- Forms a sealed seat in a boat's bottom for a removable cooling plate that carries two motor controllers.
- Datum: centre of the window, on the hull's inner face; z up.
- Hull: ASA, 2.5 mm thick, with a window 144 mm square, corner radius 14. The flat floor ends about 90 mm to each side.
- Cooling plate, put in from below: rim 143 mm square, corner radius 13.5, with its sealing face at z 2.5. A raised middle, 107 mm square, corner radius 4.5, goes on to z 5.5.
- O-ring in the plate: 3 mm cord on a 118 mm square.
- Eight M3 screws from below, at (±66, ±30) and (±30, ±66), reach 5 mm past the sealing face.
- The controllers pass through with the plate: 104 × 103 mm.
- Load: at 1 m depth, water presses the plate up with about 140 N.
- The hull grows and shrinks with heat.
- Quantity: 150 a year.

The frame becomes part of the hull, so I make it of ASA too. It can be cemented on, and it grows with the hull instead of tearing at the joint. Formed sheet is too thin for threads and not flat enough to seal on, so it is routed from thick sheet in two set-ups.

A lap 4 mm thick reaches 12 mm beyond the window all round, which gives about 7,000 mm² for cement. The body inside it is 150 mm square and 12 mm thick.

From below, a recess 144 mm square and 2.5 deep continues the window up to the sealing face. The opening above is 108 mm square, so the controllers pass with 2 mm at each side. That leaves a land 18 mm wide for O-ring and screws.

The screws' inserts lie outside the O-ring in 4 mm holes, 7 deep. These end 2.5 mm short of the top, so water that follows a screw gets no further.

The part in CadQuery (millimetres):

```python
"""Cooler frame. Of the hull's own plastic, and cemented over its window: the seat of the cooling plate, with blind inserts outside the O-ring."""

import cadquery as cq

WALL = 2.5  # of the formed shells
COOLER_WINDOW = 144
COOLER_R = 14
INSERT_D, INSERT_LENGTH = 4, 6  # heat-set insert M3
COOLER_RIM = 5
COOLER_WAY = 108
COOLER_WAY_R = 5
COOLER_SCREW = (66, 30)
COOLER_FRAME, COOLER_FRAME_THICK, COOLER_LAP, COOLER_LAP_THICK = 150, 12, 12, 4


def pair(x, *rest):
    return [(-x, *rest), (x, *rest)]


COOLER_SCREWS = [at for way in (-1, 1) for a, b in (COOLER_SCREW, COOLER_SCREW[::-1]) for at in pair(a, way * b)]


def square(size, radius, thick, more=0.0):
    side = size + 2 * more
    return (
        cq.Workplane("XY")
        .box(side, side, thick, centered=(True, True, False))
        .edges("|Z")
        .fillet(radius + more)
    )


seat = COOLER_RIM - WALL
inserts = (
    cq.Workplane("XY", origin=(0, 0, seat))
    .pushPoints(COOLER_SCREWS)
    .circle(INSERT_D / 2)
    .extrude(INSERT_LENGTH + 1)
)

result = (
    square(COOLER_WINDOW, COOLER_R, COOLER_LAP_THICK, COOLER_LAP)
    .union(square(COOLER_WINDOW, COOLER_R, COOLER_FRAME_THICK, (COOLER_FRAME - COOLER_WINDOW) / 2))
    .cut(square(COOLER_WINDOW, COOLER_R, seat))
    .cut(square(COOLER_WAY, COOLER_WAY_R, COOLER_FRAME_THICK))
    .cut(inserts)
)
```
